- Job: the side wall of a satellite's sealed instrument bay, between two end rings.
- Heights are from its lower edge, angles from a datum line on the hull, counter-clockwise seen from above.
- Both rings offer a 6 mm wide edge, 822 to 834 mm across, at 0 and 635 mm.
- Port tubes pass through square to the wall: 280 mm diameter at 90° and 270°, 450 mm up; 160 mm at 90°, 175 mm up; 120 mm at 174°, 155 mm up. A 25 mm gas boss sits at 262°, 175 mm up.
- Two thin bands are bonded outside, 505 to 630 mm up, each covering 140° about 0° and 180°.
- Load: nitrogen at up to 1.2 bar, and a 16 kN pull from the instruments at launch.
- Outside is vacuum. Every joint must be gas-tight.
- Four a year.

Pressure sets the wall. At 2.28 mm the hoop stress is 0.12 × 414 / 2.28 = 22 MPa. Gas and launch together pull with 80 kN on 5930 mm², another 13 MPa. Stress is higher round the large openings, where the welded port tubes must stiffen the edge, so a pressure test has to confirm them.

5052-H32 sheet rolls and welds well. The blank is cut flat by laser with all five openings, then rolled to 830 mm outside, which centres its edge on the rings' 6 mm. At 90° two openings take 441 of the 635 mm, and an open sheet would kink there in the rolls. So the laser leaves the discs of the four ports in place on short tabs, which are cut and filed flush after rolling. Each opening has 0.2 mm of room round its tube, and its outline is corrected for the curve so that the tube enters squarely.

There is one seam, on the datum line. The nearest opening starts 70° away. A band crosses the seam near the top, so the weld must be dressed flush there.

The part in CadQuery (millimetres):

```python
"""Bay barrel."""

import math
import cadquery as cq

SKIN = 2.28
BAY_R = 415
Z_RIM = 135
Z_NECK = 848
Z_BAY = Z_RIM + 45
BAY_H = Z_NECK - 33 - Z_BAY
UNION_D = 25
BAY_SEAM = 90
LARGE_PORT, MEDIUM_PORT, SMALL_PORT = (140, 517, 8), (80, 470, 6), (60, 450, 8)  # tube radius, radius of the face, screws
SIDE_PORTS = [(LARGE_PORT, 0, 630), (LARGE_PORT, 180, 630), (MEDIUM_PORT, 180, 355), (SMALL_PORT, 264, 335)]  # port, azimuth and height on the whole satellite, like FILL_AT and FILL_Z; BAY_NOZZLES counts them from the datum line and the lower edge
FILL_AT = -8
FILL_Z = 355


def way(azimuth):
    return cq.Vector(math.cos(math.radians(azimuth)), math.sin(math.radians(azimuth)), 0)


def nozzle_outline(d, radius, wall, count=36):
    """(Angle, height) round the hole through which a tube of d passes a barrel."""
    turns = [2 * math.pi * k / count for k in range(count)]
    return [(math.asin((d / 2 + 0.2) * math.cos(t) / (radius - wall)), (d / 2 + 0.2) * math.sin(t)) for t in turns]


BAY_NOZZLES = [*((2 * port[0], at - BAY_SEAM, z - Z_BAY) for port, at, z in SIDE_PORTS), (UNION_D, FILL_AT - BAY_SEAM, FILL_Z - Z_BAY)]
radius = BAY_R
height = BAY_H
nozzles = BAY_NOZZLES
wall = SKIN

part = cq.Workplane("XY").circle(radius).circle(radius - wall).extrude(height)
for d, azimuth, z in nozzles:
    outlines = []
    for reach in (0.85 * radius, 1.05 * radius):
        plane = cq.Plane(origin=way(azimuth) * reach + cq.Vector(0, 0, z), xDir=way(azimuth + 90), normal=way(azimuth))
        points = [(reach * math.tan(a), h) for a, h in nozzle_outline(d, radius, wall)]
        outlines.append(cq.Workplane(plane).spline(points, periodic=True, makeWire=True).val())
    part = part.cut(cq.Workplane(obj=cq.Solid.makeLoft(outlines, True)))

result = part
```
